A fixed window leaf fills half of one side of a machine housing. Two of these pieces, 180 mm apart in height, hold it to a corner post from inside.

All sizes run from the post's inner corner, on its inner face:

- The post is 40 mm wide. Its slot runs 20 mm from the corner and takes an M5 nut.
- The leaf's frame starts 1 mm beyond the corner and is 30 mm wide. It has two M5 threads 16 mm from the corner, 25 mm apart in height.
- The leaf's frame is 10 mm thinner than the post, and their outer faces are flush.
- Someone may take the leaf for a door and pull its handle outward with 100 N, 157 mm from the corner and level with the upper piece.
- 40 a year.

Post and leaf are flush outside, so their inner faces differ by 10 mm. The piece bridges that with a step: a 6 mm plate lies on the post, and a block 10 mm thicker reaches out to the leaf's frame. The step starts 1 mm from the corner, where the leaf starts.

A pull on the handle levers the plate about the post's corner. The leaf's frame shares this between both pieces, in parts that hang on its stiffness, so the upper one is reckoned to take it all: 100 × 157 = 15,700 N mm. The thin plate, 36 mm high, then sees 15,700 / (36 × 6² / 6) = 73 MPa, which 6061-T6 carries easily. The screw in the post, 20 mm from the corner, holds about 790 N.

One M5 hole serves the post and two serve the leaf, 12.5 mm above and below the middle. It is milled from a block, with the step from one side and the holes from the other, and anodised.

CAD program (CadQuery, mm):

```python
"""Leaf fixing."""

import cadquery as cq

CLEARANCE = {3: 3.4, 4: 4.5, 5: 5.5, 6: 6.6, 8: 9}

CABINET = 540
PROFILE = 40
INNER = CABINET / 2 - PROFILE
LEAF = (227, 386)
LEAF_GAP = 4
DOOR_PROFILE = 30
LEAF_AT = (LEAF[0] + LEAF_GAP) / 2
STILE_AT = (LEAF[0] - DOOR_PROFILE) / 2
HINGE_SCREWS = 12.5
FIXING_H, FIXING_T, FIXING_Y = 36, 6, (-30, 25)  # holds the front leaf to its post
FIXING_STEP = PROFILE - DOOR_PROFILE
FIXING_HOLES = [(-PROFILE / 2, 0)]
FIXING_HOLES += [(INNER - LEAF_AT - STILE_AT, z) for z in (-HINGE_SCREWS, HINGE_SCREWS)]

fixing = (
    cq.Workplane("XY", origin=(0, 0, -FIXING_H / 2))
    .polyline([
        (0, FIXING_Y[0]),
        (FIXING_T, FIXING_Y[0]),
        (FIXING_T, FIXING_Y[1]),
        (-FIXING_STEP, FIXING_Y[1]),
        (-FIXING_STEP, 1),
        (0, 1),
    ])
    .close()
    .extrude(FIXING_H)
    .copyWorkplane(cq.Workplane("YZ", origin=(FIXING_T, 0, 0)))
    .pushPoints(FIXING_HOLES)
    .hole(CLEARANCE[5])
)

result = fixing
```
